Removable guard rails stand round a robot's load deck on legs of 20 mm tube, closed at the foot. Forty of these holders a year join the legs to the outside of the deck frame, which is 20 mm deep. Measured down from the frame's top, the leg's foot stands on a separate floor disc at 60 mm, which has a 6 mm drain hole in its middle, and an M6 screw enters the leg from the outside at 44 mm. Nothing may stand above the frame when the rails are out. A push on the rail puts up to 300 N on one leg, 193 mm above the frame's top. Mud and rain get in, and the leg must lift out by hand but not rattle.

A leg that lifts out by hand needs play, and play rattles. The socket is a piece of 25 × 2 mm tube, whose 21 mm bore gives the leg 1 mm of play. The screw then draws the leg hard against the outer wall, which takes up the play. Its 6.6 mm hole is drilled in that wall only, 44 mm below the top.

The tube is sawn 60 mm long, so it ends at the floor disc, and sits flush with the frame's top. The push gives 300 × 193 = 58 N m; on this section, 58,000 / 770 = 75 MPa.

While a rail is in, the leg's closed foot covers the disc's hole, which alone would leave rain and mud standing round the leg. So the tube has a notch 6 mm wide and 6 mm high in its lower end, on the frame's side, where the leg leaves its 1 mm gap. It starts 54 mm down, well below the 20 mm frame, so its mouth is free. The disc's weld stops short of the notch.

S235 welds easily to the frame. The sawn ends are tumbled, since hands guide the legs in, and the socket is powder coated with the deck.

CAD program (CadQuery, mm):

```python
"""Rail socket. Its top lies on z = 0."""

import cadquery as cq

CLEAR = {3: 3.4, 4: 4.5, 5: 5.5, 6: 6.6, 8: 9, 10: 11}  # clearance holes, ISO 273 medium
DECK_Z = 400
SOCKET_D = 25
SOCKET_WALL = 2
SOCKET_L = 60
RAIL_SCREW_Z = 356
DRAIN_NOTCH = 6  # width and height


part = (
    cq.Workplane("XY")
    .circle(SOCKET_D / 2)
    .circle(SOCKET_D / 2 - SOCKET_WALL)
    .extrude(-SOCKET_L)
)

screw_hole = (
    cq.Workplane("XZ", origin=(0, 0, RAIL_SCREW_Z - DECK_Z))
    .circle(CLEAR[6] / 2)
    .extrude(SOCKET_D)
)
part = part.cut(screw_hole)

notch = (
    cq.Workplane("XY")
    .box(DRAIN_NOTCH, SOCKET_D, 2 * DRAIN_NOTCH)
    .translate((0, SOCKET_D / 2, -SOCKET_L))
)
part = part.cut(notch)  # drains the socket on the frame's side, where the leg leaves a gap

result = part
```
